- One half of the upright electronics housing beside a sampler's tower: the half that faces the tower and carries the main circuit board.
- Datum: x from the joint with the other half towards the tower, y back from the tower's front, z up from its feet.
- Tower: casing at x = 27; behind it a steel plate at x = 30.3 with M3 nuts at (y, z) = (45, 215), (26, 384), (55, 300). Leads pass at y 30 to 46, z 318 to 366.
- Board: 70 x 224 mm, y -56 to 14, z 204 to 428, with six screws at (y, z) = (-44, 209), (-44, 423), (4, 209), (4, 423), (-25, 296), (-44, 339).
- Other half: held on this one by four 2.9 mm thread-forming screws at (y, z) = (-64, 275), (-64, 357), (54, 202), (54, 430).
- Front: a switch panel with its face at y = -85, held on this half at x = 17, z = 202, 316 and 430; its own board has its front at y = -78.3.
- Door: hung on the other half. Shut, it covers the switch panel and the lip round it, with its rear edge at y = -75.5 and the inside of its wall at x = 24.3. Two finger tabs reach back to y = -69.5, at z 205 to 239 and 393 to 427.
- Rear: a 7 mm cable at z = 225, on the joint, in a grommet for an 11 mm hole.
- Flame-retardant, indoors, often transported. 3,000 a year.

The half is a deep tray with many seats on its inside, so it is moulded, in flame-retardant PC-ABS with a 2.5 mm wall. It is 140 mm deep without its front lip, and 252 mm high. The bosses stand square to the joint and so draw with the tool. The holes for the panel's inserts and the shallow grooves in the top lie across the draw, and need slides at the front and the top.

Its outer face stops at x = 26.5, just short of the tower's casing. Three 7 mm bosses stand out a further 3.8 mm, through the casing to the steel plate, so the pod hangs on metal and the casing can come off without it.

Six bosses hold the board at x = 16. The lead port is cut at the same place and size as the leads' passage. At the front, three lugs take threaded inserts for the panel, and the panel's board is trapped between these lugs and four ribs, without screws.

The rear hole is split by the joint, so the cable is laid in with its plug on. Slots 2.6 mm wide let warm air out; only those ahead of the tower's front breathe freely.

CAD program (FreeCAD, mm):

```python
"""Pod right."""

import math

import FreeCAD as App
import Part
from FreeCAD import Vector

WALL = 2.5
RIB = 1.6
DRAFT = 1
FINE_DRAFT = 0.6
CAST_DRAFT = 2
M3_CLEAR = 3.4
PILOT = 2.3
BOSS_D = 6
BOARD_T = 1.6
INSERT_D = 4
GUARD_X = -44.2
POD_SCREWS = [(45, 215), (26, 384), (55, 300)]
CABLE_PORT = (30, 46, 318, 366)
POD_X, POD_HALF, POD_Y0, POD_Y1, POD_Z0, POD_Z1 = -74.5, 26.5, -75, 65, 190, 442
POD_MID = (POD_Z0 + POD_Z1) / 2
LIP_HALF, LIP_Y, LIP_DROP, LIP_WALL = 22.8, -86, 3, 1.8
POD_VENT_PITCH, POD_VENT_W, POD_SIDE_VENTS, POD_TOP_VENTS = 12, 2.6, 9, 11
POD_VENT_SPAN, POD_NOTCH_SPAN = (73, 112), (75, 113)  # from the pod's middle
POD_JOINT_SCREWS = [(-64, 275), (-64, 357), (54, 202), (54, 430)]
POD_GROMMET_Z = 225
GROMMET_D = 11
POD_BOARD_X = 16
POD_BOARD_SCREWS = [*[(y, z) for y in (-44, 4) for z in (209, 423)], (-25, 296), (-44, 339)]
PANEL_Y = -85
PANEL_T = 1.5
PANEL_BOARD_Y = -78.3
PANEL_SCREWS = [(x, POD_MID + z) for x in (-17, 17) for z in (-114, 0, 114)]
POD_SEAM = 0.5


def outline(x, y0, y1, z0, z1, r0=0, r1=0):
    """A closed rectangle at x; r0 and r1 are the corner radii at y0 and y1."""
    corners = [(Vector(x, y0, z0), r0), (Vector(x, y1, z0), r1), (Vector(x, y1, z1), r1), (Vector(x, y0, z1), r0)]
    edges = []
    for i, (p, r) in enumerate(corners):
        after, r_after = corners[(i + 1) % 4]
        back = (corners[i - 1][0] - p).normalize()
        ahead = (after - p).normalize()
        if r:
            middle = p + (back + ahead) * (r * (1 - math.sqrt(0.5)))
            edges.append(Part.Arc(p + back * r, middle, p + ahead * r).toShape())
        edges.append(Part.LineSegment(p + ahead * r, after - ahead * r_after).toShape())
    return Part.Wire(edges)


def pad(rect, start, end, draft=0, r0=0, r1=0):
    """Extrudes a rectangle (y0, y1, z0, z1) along x; it is true at start and narrows by the draft."""
    y0, y1, z0, z1 = rect
    base = outline(start, y0, y1, z0, z1, r0, r1)
    if not draft:
        return Part.Face(base).extrude(Vector(end - start, 0, 0))
    d = abs(end - start) * math.tan(math.radians(draft))
    top = outline(end, y0 + d, y1 - d, z0 + d, z1 - d, max(r0 - d, 0), max(r1 - d, 0))
    return Part.makeLoft([base, top], True, True)


def pads(rects, start, end, draft=0):
    return [pad(rect, start, end, draft) for rect in rects]


def discs(d, centres, start, end, draft=0):
    """Round pads along x at each (y, z)."""
    height, way = abs(end - start), Vector(end - start, 0, 0)
    if not draft:
        return [Part.makeCylinder(d / 2, height, Vector(start, y, z), way) for y, z in centres]
    top = d / 2 - height * math.tan(math.radians(draft))
    return [Part.makeCone(d / 2, top, height, Vector(start, y, z), way) for y, z in centres]


def slot(centre, along, length, w, way):
    """A slot of that overall length, extruded by the vector way."""
    a = centre - along * ((length - w) / 2)
    b = centre + along * ((length - w) / 2)
    tip = along * (w / 2)
    across = along.cross(way).normalize() * (w / 2)
    wire = Part.Wire([
        Part.LineSegment(a + across, b + across).toShape(),
        Part.Arc(b + across, b + tip, b - across).toShape(),
        Part.LineSegment(b - across, a - across).toShape(),
        Part.Arc(a - across, a - tip, a + across).toShape(),
    ])
    return Part.Face(wire).extrude(way)


def edges_at(part, level):
    """The edges that lie in the plane at that x."""
    return [e for e in part.Edges if all(abs(v.X - level) < 1e-4 for v in e.Vertexes)]


POD_IN, LIP_IN = POD_HALF - WALL, LIP_HALF - LIP_WALL
LIP_Z0, LIP_Z1 = POD_Z0 + LIP_DROP, POD_Z1 - LIP_DROP


def both_ends(y0, y1, span):
    """A rectangle above the pod's middle and its twin below."""
    return [(y0, y1, POD_MID - span[1], POD_MID - span[0]), (y0, y1, POD_MID + span[0], POD_MID + span[1])]


def pod_side_vents(side):
    centres = [(-50 + POD_VENT_PITCH * k, POD_MID + way * sum(POD_VENT_SPAN) / 2) for k in range(POD_SIDE_VENTS) for way in (-1, 1)]
    clear = [c for c in centres if all(abs(c[0] - y) > 6 or abs(c[1] - z) > 25 for y, z in POD_SCREWS)]
    length = POD_VENT_SPAN[1] - POD_VENT_SPAN[0]
    return [slot(Vector(side * POD_HALF, y, z), Vector(0, 0, 1), length, POD_VENT_W, Vector(-side * WALL, 0, 0)) for y, z in clear]


def pod_top_grooves(side):
    centres = [Vector(side * 14, -66 + POD_VENT_PITCH * k, POD_Z1) for k in range(POD_TOP_VENTS)]
    return [slot(c, Vector(1, 0, 0), 17, POD_VENT_W + 1, Vector(0, 0, -1.2)) for c in centres]


def pod_seam(side):
    """Each half steps back here, which leaves a groove along their joint."""
    y, z0, z1, r = POD_Y1 - POD_SEAM, POD_Z0 + POD_SEAM, POD_Z1 - POD_SEAM, 4 - POD_SEAM
    around = pad((POD_Y0, POD_Y1 + 1, POD_Z0 - 1, POD_Z1 + 1), 0, side * POD_SEAM)
    return around.cut(pad((POD_Y0, y, z0, z1), 0, side * POD_SEAM, r1=r))


def pod_half(side):
    """What the halves share; side is 1 for the right and -1 for the left one."""
    half = pad((POD_Y0, POD_Y1, POD_Z0, POD_Z1), 0, side * POD_HALF, FINE_DRAFT, r1=4)
    half = half.makeFillet(2.5, [e for e in edges_at(half, side * POD_HALF) if e.CenterOfMass.y > POD_Y0 + 1])
    half = half.fuse(pad((LIP_Y, POD_Y0 + 2, LIP_Z0, LIP_Z1), 0, side * LIP_HALF, FINE_DRAFT))
    half = half.cut(pad((POD_Y0 + WALL, POD_Y1 - WALL, POD_Z0 + WALL, POD_Z1 - WALL), 0, side * POD_IN, FINE_DRAFT, 1.5, 1.5))
    half = half.fuse(pads(both_ends(POD_Y0 + 2, -63.5, (POD_NOTCH_SPAN[0] - 2, POD_NOTCH_SPAN[1] + 2)), side * POD_IN, side * LIP_IN))
    mouth = (LIP_Y - 1, POD_Y0 + 3, LIP_Z0 + LIP_WALL, LIP_Z1 - LIP_WALL)
    half = half.cut(pad(mouth, 0, side * LIP_IN, FINE_DRAFT))
    half = half.cut(pads(both_ends(POD_Y0 - 1, -66, POD_NOTCH_SPAN), side * POD_HALF, side * LIP_HALF, CAST_DRAFT))  # finger notches
    half = half.cut(pads(both_ends(POD_Y0 - 4, POD_Y0, (61, 76)) + both_ends(POD_Y0 - 4, POD_Y0, (107, 112)), side * LIP_HALF, side * LIP_IN))  # open slots in the lip's side; the door's hinge does not use them
    half = half.fuse(pads(both_ends(LIP_Y + 3, POD_Y0 - 2, (87, 88.5)) + both_ends(LIP_Y + 3, POD_Y0 - 2, (98, 99.5)), side * LIP_HALF, side * (LIP_HALF + 0.4)))
    half = half.cut(pod_side_vents(side))
    half = half.cut(pod_top_grooves(side))
    half = half.cut(pod_seam(side))
    # The panel's lugs; the panel board lies between them and four ribs
    screws = [s for s in PANEL_SCREWS if s[0] * side > 0]
    half = half.fuse(pads([(PANEL_Y + PANEL_T, PANEL_BOARD_Y, z - 3.5, z + 3.5) for x, z in screws], side * LIP_IN, side * 13.5, FINE_DRAFT))
    half = half.cut([Part.makeCylinder(INSERT_D / 2, PANEL_BOARD_Y - PANEL_Y, Vector(x, PANEL_Y, z), Vector(0, 1, 0)) for x, z in screws])
    rib_y = PANEL_BOARD_Y + BOARD_T + 0.1
    half = half.fuse(pads([(rib_y, rib_y + RIB, POD_MID + z - 4, POD_MID + z + 4) for z in (-92, -18, 18, 92)], side * LIP_IN, side * 17))
    return half.cut(Part.makeCylinder(GROMMET_D / 2, 4, Vector(0, POD_Y1 - 4, POD_GROMMET_Z), Vector(0, 1, 0)))


half = pod_half(1)
half = half.fuse(discs(BOSS_D, POD_JOINT_SCREWS, POD_IN, 0, FINE_DRAFT))
half = half.cut(discs(PILOT, POD_JOINT_SCREWS, 0, 17, FINE_DRAFT))
half = half.fuse(discs(BOSS_D, POD_BOARD_SCREWS, POD_IN, POD_BOARD_X, DRAFT))
half = half.cut(discs(PILOT, POD_BOARD_SCREWS, POD_BOARD_X, POD_IN + 0.5))
half = half.fuse(discs(7, POD_SCREWS, POD_HALF, GUARD_X - POD_X, DRAFT))  # they reach through the tower's casing to the steel plate
half = half.cut(discs(M3_CLEAR, POD_SCREWS, POD_IN, GUARD_X - POD_X) + [pad(CABLE_PORT, POD_IN, GUARD_X - POD_X, r0=5, r1=5)])

result = half.removeSplitter()
Part.show(result)
```
